The left forearm of a jet pod's rider rests on a pad fixed to the top of a box tube, 34.9 mm wide with corners of 5 mm radius, that runs forward from the seat. Take x outward from the tube's middle and y aft from its rear upright: the top is flat from y -57 to -375, M5 screws come up through it at x -7, from y -90 to -330 in steps of 60, and nothing may stand inboard of the tube, where the rider's hip is. Getting up, he may put 450 N on the pad's outer edge, and it must not splinter when knocked; twelve a year.

Polycarbonate takes knocks without splintering. At twelve a year I mill the pad from plate, 12 mm thick, and polish it clear.

It is 344 mm long, flush with the tube's inboard side, and widens outward from 78 mm at the rear to 101 mm in front, where the hand lies. Both widths run to the sharp corners; with these rounded to 45 mm, the pad is 98 mm at its widest.

A push on the outer edge tips the pad about the tube's outboard corner. The screws sit near the inboard edge, 19.5 mm from that line. 450 N at 68 mm then pulls them with 1.6 kN in all, the front ones most. Each holds in a threaded insert in a 9 mm deep hole, with 3 mm of plastic left above it.

Where the pad overhangs, it is hollowed 5 mm from below inside a rim of about 8 mm, 6.4 mm at the rear outer corner, which saves weight and leaves 7 mm. The top edge is rounded to 4 mm for the arm.

CAD program (build123d, mm):

```python
"""Armrest right, as seen from ahead: the rider's left."""

from functools import cache
from build123d import *

SIDES = (1, -1)  # right, left, as seen from ahead
ARM_TUBE = (34.925, 19.05, 2.5)
PAD_Y, PAD_WIDE, PAD_T, PAD_CORNERS = (-36, -380), (78, 101), 12, (45, 12)
PAD_RIM, PAD_POCKET, PAD_EDGE = 8, 5, 4
PAD_SCREW_X = -7
PAD_SCREW_Y = range(-90, -331, -60)
PAD_INSERT_HOLE = (6, 9)
TOP = (Align.CENTER, Align.CENTER, Align.MAX)
Z = Vector(0, 0, 1)


def facing(point, way, x=None):
    """A place whose z axis points the given way."""
    return Location(Plane(point, x_dir=x, z_dir=way))


def lifted(places, height):
    return [p * Pos(0, 0, height) for p in places]


def outline(*corners):
    """A polygon; a third number rounds its corner."""
    with BuildSketch() as sketch:
        Polygon(*[tuple(c)[:2] for c in corners], align=None)
        for x, y, *radius in corners:
            if any(radius):
                fillet(sketch.vertices().sort_by_distance((x, y, 0))[0], radius[0])
    return sketch.sketch


def holes(places, d, depth, proud=0):
    """Drills down from each place, starting proud of it."""
    with Locations(*lifted(places, proud)):
        Cylinder(d / 2, depth + proud, align=TOP, mode=Mode.SUBTRACT)


PAD_INSERTS = {side: [facing((side * PAD_SCREW_X, y, 0), -Z) for y in PAD_SCREW_Y] for side in SIDES}


def pad_plan():
    (rear, front), (outer_r, inner_r), inner = PAD_Y, PAD_CORNERS, -ARM_TUBE[0] / 2
    return outline((inner, rear, inner_r), (inner, front, inner_r), (inner + PAD_WIDE[1], front, outer_r), (inner + PAD_WIDE[0], rear, outer_r))


def pad_hollow():
    rear, front, inner = PAD_Y[0] - PAD_RIM, PAD_Y[1] + PAD_RIM, ARM_TUBE[0] / 2
    outer = [wide - inner - PAD_RIM for wide in PAD_WIDE]
    return outline((inner, rear, 4), (inner, front, 4), (outer[1], front, PAD_CORNERS[0] - PAD_RIM), (outer[0], rear, 32))


@cache
def make_armrest(side):
    """Clear, and hollowed from below where it overhangs the bar."""
    with BuildPart() as part:
        extrude(pad_plan(), PAD_T, dir=Z)
        fillet(part.edges().group_by(Axis.Z)[-1], PAD_EDGE)
        extrude(pad_hollow(), PAD_POCKET, dir=Z, mode=Mode.SUBTRACT)
        holes(PAD_INSERTS[1], *PAD_INSERT_HOLE)
        if side < 0:
            mirror(about=Plane.YZ, mode=Mode.REPLACE)
    return part.part


result = make_armrest(1)
```
